This part does two things at the end of a 25 mm pneumatic cylinder: it feeds the air in, and it plugs a recess in the arriving piston so that the air left outside cushions the stop. 20,000 a year.

Datum is the cap's inner face, positive toward the piston. Behind it lies a seat, 13 mm in diameter and 7 mm deep. A rubber disc, 16 × 2 mm with a 9 mm hole, lies on the face, and this part has to keep it there. With the piston at its stop, the recess is about 11.5 mm wide near its floor, which lies at 26.5 mm. A rubber lip with a 9.6 mm opening then stands at 5.6 mm. Cushioning should last at least 15 mm. About 1 litre of compressed air a second passes through. Up to 8 bar behind the part tries to push it out.

A 10 mm body fills the 9.6 mm lip with 0.2 mm of squeeze all round. It ends at 25.5 mm, 1 mm short of the recess's floor, so the lip rides on it for the last 17.4 mm. The last 3 mm taper to 7.4 mm, so that it finds the lip without cutting it.

The through bore is 5 mm. One litre a second runs through its 19.6 mm² at about 50 m/s, and the tip still has 1.2 mm of wall.

The stub is 12.96 mm, a slip fit with retaining compound. That seals it and doesn't strain the cap. Eight bar on its 133 mm² pushes with 106 N, only 0.4 MPa on the bonded surface. A neck, 9 mm across and 2 mm wide, holds the rubber disc by its hole.

Every feature is round, so it is turned from 6061-T6 bar and tumbled.

The model, in build123d:

```python
"""Cushion spigot. Its stub slips into the cap with retaining compound, which seals it and puts no strain on the cap."""

from build123d import *

LEAD_IN = 0.3
BOND = 0.04
DISC_T = 2
SPIGOT_D, SPIGOT_L, SPIGOT_BORE, DISC_BORE, STUB_D, STUB_L = 10, 23.5, 5, 9, 13, 7
TAPER_D, TAPER_L = 7.4, 3


def patch(width, low, high, x=0, radius=0, mode=Mode.ADD):
    """A rectangle in the open sketch, centred on x, from low to high."""
    with Locations((x, (low + high) / 2)):
        if radius:
            RectangleRounded(width, high - low, radius, mode=mode)
        else:
            Rectangle(width, high - low, mode=mode)


def outline(points, mode=Mode.ADD):
    """A polygon in the open sketch, whichever way round its corners are listed."""
    turn = sum(a[0] * b[1] - a[1] * b[0] for a, b in zip(points, [*points[1:], points[0]]))
    Polygon(*(points if turn > 0 else points[::-1]), align=None, mode=mode)


def spigot_profile():
    """(radius, z) from the stub's end to the tip; z = 0 is flush with the cap's inner face."""
    stub, tip = (STUB_D - BOND) / 2, DISC_T + SPIGOT_L
    return [(stub - LEAD_IN, -STUB_L), (stub, LEAD_IN - STUB_L), (stub, 0), (SPIGOT_D / 2, 0), (SPIGOT_D / 2, tip - TAPER_L), (TAPER_D / 2, tip)]


with BuildPart() as spigot:
    with BuildSketch(Plane.XZ):
        outline([(SPIGOT_BORE / 2, -STUB_L), *spigot_profile(), (SPIGOT_BORE / 2, DISC_T + SPIGOT_L)])
        patch(SPIGOT_D - DISC_BORE, 0, DISC_T, SPIGOT_D / 2, mode=Mode.SUBTRACT)
    revolve(axis=Axis.Z)

result = spigot.part
```
